- Level roof over the two air inlet recesses in a pod's sides; it spans the barrel from side to side.
- Datum: pod axis, with stations in mm from the nose. The roof's underside lies 176.8 above the axis.
- Front limit: a bulkhead at station 340. Rear limit: a ring frame at 720.
- It joins the upper skin, inside radius 273, along a row 45 degrees above the waterline on each side: 12 holes of 4.2 from station 360 to 698. The space above is closed once the skin is on.
- An inlet ramp on each side fastens to its underside at five points, evenly from 62 out at station 440 to 155 out at station 540.
- Load: 18 g down with 6 g sideways, factor included, and the air load in the recesses, for which there is no figure yet. Wet air.
- Yearly need: 4.

The roof must meet a curved skin at each end and stay flat between. It is one 2 mm sheet, 377.5 mm long, with a level middle and both edges turned up into flanges that follow the skin's 273 mm inside radius.

Each edge turns through about 133 degrees at 2 mm inside radius, one sheet thickness. 5052-H32 takes that bend; 6061-T6 would crack. Laser cutting and bending need no tool of their own.

Under its own weight at 18 g the sheet carries 954 Pa over 398 mm. As a simple span that gives 19 N mm per mm, or 28 MPa, so its weight calls for no stiffener.

The air load is open, and may well be larger. The same span reaches the yield of 5052-H32, about 160 MPa, at 5.4 kPa, which is the full ram pressure at 94 m/s near sea level. Where the air pushes down too, the sheet's weight at 18 g takes 0.95 of the 5.4 kPa and leaves 4.4 kPa, or 2.9 kPa with a factor of 1.5. The pressure across the roof at top speed must be settled before it is made: above 2.9 kPa the sheet needs angles riveted across its top.

The flanges hold 24 holes for blind rivets, as nobody can reach behind them. Ten more holes in the flat take the ramps' rivets.

The part in build123d (millimetres):

```python
"""Recess roof: x to the pod's left, y up from its axis, z forward from the roof's aft edge at station 718."""

from collections import namedtuple
from functools import cache
from math import asin, atan2, cos, degrees, hypot, radians, sin, tan
from build123d import *

R = 275
SKIN = 2
R_IN = R - SKIN
SEAM_GAP = 0.5
SEAM = 40
RECESS_Y = 340
RAMP_END = 645
RAMP_ANGLE = 43
DECK_END = 718
Bore = namedtuple("Bore", "at along d depth tap tap_depth sink ream fine", defaults=(0, 0, 0, False, 0))
Fold = namedtuple("Fold", "t start heading steps")  # a sheet's middle line: flats as lengths, bends as (radius, degrees to the left)
Y = Vector(0, 1, 0)
Z = Vector(0, 0, 1)
SIDES = (1, -1)


def polar(r, angle, z=0.0):
    return Vector(r * cos(radians(angle)), r * sin(radians(angle)), z)


def spread(first, last, count):
    return [first + (last - first) * k / (count - 1) for k in range(count)]


def through(at, along, d, thickness, sink=0, ream=False):
    return Bore(Vector(at), along, d, thickness + 0.3 * d + 1.5, sink=sink, ream=ream)


def radial(spots, r, d, t, sink=0):
    return [through(polar(r, a, z), -polar(1, a), d, t, sink) for a, z in spots]


def seat(bore, lift=0.0):
    """The place of a fastener at the mouth of a hole."""
    return Plane(bore.at - bore.along * lift, z_dir=-bore.along).location


@cache
def cutter(d, depth, tap, tap_depth, sink):
    mouth = (tap or d) / 2
    side = [(sink / 2 - 0.05, 0.5), (sink / 2 - 0.05, -0.05), (mouth, mouth - sink / 2)] if sink else [(mouth, 0.5)]
    side += [(mouth, -tap_depth), (d / 2, -tap_depth)] if tap else []
    outline = [(0, 0.5), *side, (d / 2, 0.3 * d - depth), (0, -depth)]
    return Solid.revolve(Face(Wire.make_polygon([polar(r, 37, z) for r, z in outline])), 360, Axis.Z)


def drill(bores):
    """Cuts the holes in the part being built."""
    if bores:
        add([cutter(*bore[2:7]).moved(seat(bore)) for bore in bores], mode=Mode.SUBTRACT)


def walk(fold, side=0.0):
    """Start, middle and end of each flat and bend, side to the left of the sheet's middle."""
    at, heading, runs = Vector(fold.start), fold.heading, []
    for step in fold.steps:
        radius, turn = step if isinstance(step, tuple) else (0, 0)
        inward = heading + (90 if turn > 0 else -90)
        spots = [at + (polar(radius, inward) - polar(radius, inward + turn * f) if turn else polar(step * f, heading)) for f in (0, 0.5, 1)]
        runs.append([spot + polar(side, heading + turn * f + 90) for spot, f in zip(spots, (0, 0.5, 1))])
        at, heading = spots[-1], heading + turn
    return runs


def folded(fold):
    """The section of a bent or rolled sheet."""
    left, right = walk(fold, fold.t / 2), walk(fold, -fold.t / 2)
    with BuildSketch(mode=Mode.PRIVATE) as section:
        with BuildLine():
            for step, (start, middle, end) in zip(2 * list(fold.steps), left + right):
                if isinstance(step, tuple):
                    ThreePointArc(start, middle, end)
                else:
                    Line(start, end)
            Line(left[0][0], right[0][0])
            Line(left[-1][2], right[-1][2])
        make_face()
    return section.sketch


DECK_RIVET_Y, DECK_ROW, DECK_FLANGE = spread(RECESS_Y + 20, DECK_END - 20, 12), 5, 8


def deck_fold(seam):
    """A level sheet across the barrel at the height of a seam, with both edges turned up and rolled to the skin."""
    middle, bend, flat = R_IN - SKIN / 2, 3, 2.5
    level = polar(R, seam).Y + SKIN / 2
    foot = degrees(asin((level + bend) / hypot(middle - bend, flat)) + atan2(flat, middle - bend))
    half = (polar(middle - bend, foot) + polar(flat, foot - 90)).X
    flange = ((middle, foot - seam - DECK_FLANGE), flat, (bend, -90 - foot))
    return Fold(SKIN, polar(middle, seam + DECK_FLANGE), seam + DECK_FLANGE - 90, (*flange, 2 * half, *reversed(flange)))


def ramp_x(y):
    return R - (RAMP_END - y) * tan(radians(RAMP_ANGLE))


RAMP_RIVETS = [(ramp_x(y) - 22, y) for y in spread(440, 540, 5)]


def deck_bores(seam):
    over_ramps = [through((side * x, polar(R, seam).Y + SKIN, DECK_END - y), -Y, 4.2, SKIN) for x, y in RAMP_RIVETS for side in SIDES]
    return over_ramps + radial([(a, DECK_END - y) for a in (seam + DECK_ROW, 180 - seam - DECK_ROW) for y in DECK_RIVET_Y], R_IN, 4.2, SKIN)


seam = SEAM

with BuildPart() as part:
    extrude(folded(deck_fold(seam)), DECK_END - RECESS_Y - SEAM_GAP, Z)
    drill(deck_bores(seam))

result = part.part
```
